A sensor board lies in a shallow pocket in the outer face of a gimbal's arm, and needs covering against fingers and knocks. Positions are from the tilt axis; depths are from the arm's outer face.

- The pocket is 18.7 mm round at the front and 15.7 mm high behind, with a ledge 1.4 mm deep. It is open at the rear, 17.7 mm behind the axis.
- An M1.4 thread starts on the ledge's level, 6 mm ahead of the axis.
- A socket on the board stands 0.3 mm proud of the arm's face, from 2.9 to 6.55 mm behind the axis and 2.4 mm to each side.
- A flat cable, 3 mm wide, leaves through the open rear. It is centred 4 mm below the axis and lies 2.8 mm deep. A circuit board, whose edge lies 1.2 mm deep, closes that end elsewhere.
- The cover must come off for repair.
- Yearly need: 1,500.

A moulded PC-ABS shell with 1 mm walls suits a light cover full of small shapes. All of them open along the one pull.

Its skirt drops 1.4 mm into the pocket and rests on the ledge, with 0.1 mm of play all round, so the pocket locates it and one screw is enough. The screw's boss reaches down to the ledge's level, so tightening doesn't bow the shell.

The rear panel rises only 1.1 mm, which leaves 0.1 mm inside, too little for the socket. A shallow dome, 15 mm across and 1.9 mm high, covers that part and clears the socket by at least 0.2 mm.

At the rear a flap, 4 mm wide, hangs to 2.45 mm deep. It fills most of the gap over the cable and leaves the cable free. A slot in the rear wall vents the board, and once the screw is out it also takes a blade to lift the cover. The slot's roof lies 0.5 mm deep, 0.7 mm above the circuit board's edge, so a 0.5 mm blade goes in from the rear, just through the wall. A notch in the lower edge, cut to 0.1 mm below the arm's face, wouldn't do: its floor looks outward, and nothing overhangs it for the blade to lift.

CAD program (CadQuery, mm):

```python
"""Side cover."""

import math

import cadquery as cq

AXIS_Y = 17.7
DRUM_D = 20
WIDE_CLEAR = 1.7
WIDE_SPOT_D = 2.8
ARM_H = 17
RIM = 0.65
LEDGE_DEEP = 1.4
COVER_SCREW = 6
COVER_FIT, COVER_WALL = 0.1, 1
PANEL_H, PANEL_W, PANEL_BEVEL = 1.1, 12.8, (0.8, 1.5)
DOME_D, DOME_RIM, DOME_H = 15, 1.5, 1.9
TAB_FROM, TAB_TO, TAB_LOW, TAB_BEVEL, TAB_CORNER = 2, 10, 0.6, 0.6, 0.9
COVER_SEAT, COVER_BOSS_D = 0.4, 4.8
SLOT_Y, SLOT_DEEP = (0.4, 4.1), 0.5
FLAP_Y, FLAP_DEEP = (-6.85, -2.9), 2.45


def span(x0, x1, y0, y1, z0, z1):
    """A block between its faces."""
    return cq.Workplane("XY").box(x1 - x0, y1 - y0, z1 - z0, centered=False).translate((x0, y0, z0))


def cover_body(wall):
    """The cover's outside, or with a wall the room in it. z points outward, x rearward."""
    r, half, rear = DRUM_D / 2 - RIM - COVER_FIT - wall, ARM_H / 2 - RIM - COVER_FIT - wall, AXIS_Y - wall
    shoulder, rim_r = -0.45 * wall, DOME_D / 2 - 0.45 * wall
    top = PANEL_W / 2 - 0.3 * wall
    panel = (
        cq.Workplane("YZ")
        .polyline([(-half, -LEDGE_DEEP), (half, -LEDGE_DEEP), (half, shoulder), (top, PANEL_H - wall), (-top, PANEL_H - wall), (-half, shoulder)])
        .close()
        .extrude(rear)
    )
    bevel = (
        cq.Workplane("XZ")
        .polyline([(rear - PANEL_BEVEL[0], PANEL_H - wall), (rear, PANEL_H - wall - PANEL_BEVEL[1]), (rear, PANEL_H - wall)])
        .close()
        .extrude(half, both=True)
    )
    # The dome is level at its top
    rise = DOME_H - DOME_RIM
    dome_r = (rim_r**2 + rise**2) / (2 * rise)
    mid = (rim_r / 2, DOME_H - wall - dome_r + math.sqrt(dome_r**2 - (rim_r / 2) ** 2))
    drum = (
        cq.Workplane("XZ")
        .moveTo(0, DOME_H - wall)
        .lineTo(0, -LEDGE_DEEP)
        .lineTo(r, -LEDGE_DEEP)
        .lineTo(r, shoulder)
        .lineTo(rim_r, DOME_RIM - wall)
        .threePointArc(mid, (0, DOME_H - wall))
        .close()
        .revolve(360, (0, 0, 0), (0, 1, 0))
    )
    return panel.cut(bevel).union(drum)


half = ARM_H / 2 - RIM - COVER_FIT

# Raised tab behind the dome
tab = [
    (TAB_FROM, TAB_LOW),
    (TAB_TO - TAB_CORNER, TAB_LOW),
    (TAB_TO, TAB_LOW + TAB_CORNER),
    (TAB_TO, half - TAB_CORNER),
    (TAB_TO - TAB_CORNER, half),
    (TAB_FROM, half),
]
raised = cq.Workplane("XY", origin=(0, 0, -LEDGE_DEEP)).polyline(tab).close().extrude(LEDGE_DEEP + DOME_RIM - TAB_BEVEL)
raised_top = cq.Workplane("XY", origin=(0, 0, DOME_RIM - TAB_BEVEL)).polyline(tab).close().extrude(TAB_BEVEL, taper=45)
cover = cover_body(0).union(raised).union(raised_top).cut(cover_body(COVER_WALL))

# Flap over the flat cable, in the arm's open end
cover = cover.union(span(AXIS_Y - COVER_WALL, AXIS_Y, *FLAP_Y, -FLAP_DEEP, -LEDGE_DEEP))

boss = (
    cq.Workplane("XY", origin=(-COVER_SCREW, 0, -LEDGE_DEEP))
    .circle(COVER_BOSS_D / 2)
    .extrude(LEDGE_DEEP + DOME_RIM - COVER_WALL + 0.3)
)
seat = cq.Workplane("XY", origin=(-COVER_SCREW, 0, COVER_SEAT))
cover = (
    cover.union(boss)
    .cut(seat.circle(WIDE_SPOT_D / 2).extrude(DOME_H))
    .cut(seat.circle(WIDE_CLEAR / 2).extrude(-(LEDGE_DEEP + COVER_SEAT)))
)

# Vent slot in the rear wall; a blade under its roof lifts the cover
vent_slot = span(AXIS_Y - COVER_WALL - 0.5, AXIS_Y, *SLOT_Y, -LEDGE_DEEP, -SLOT_DEEP)
cover = cover.cut(vent_slot)

result = cover
```
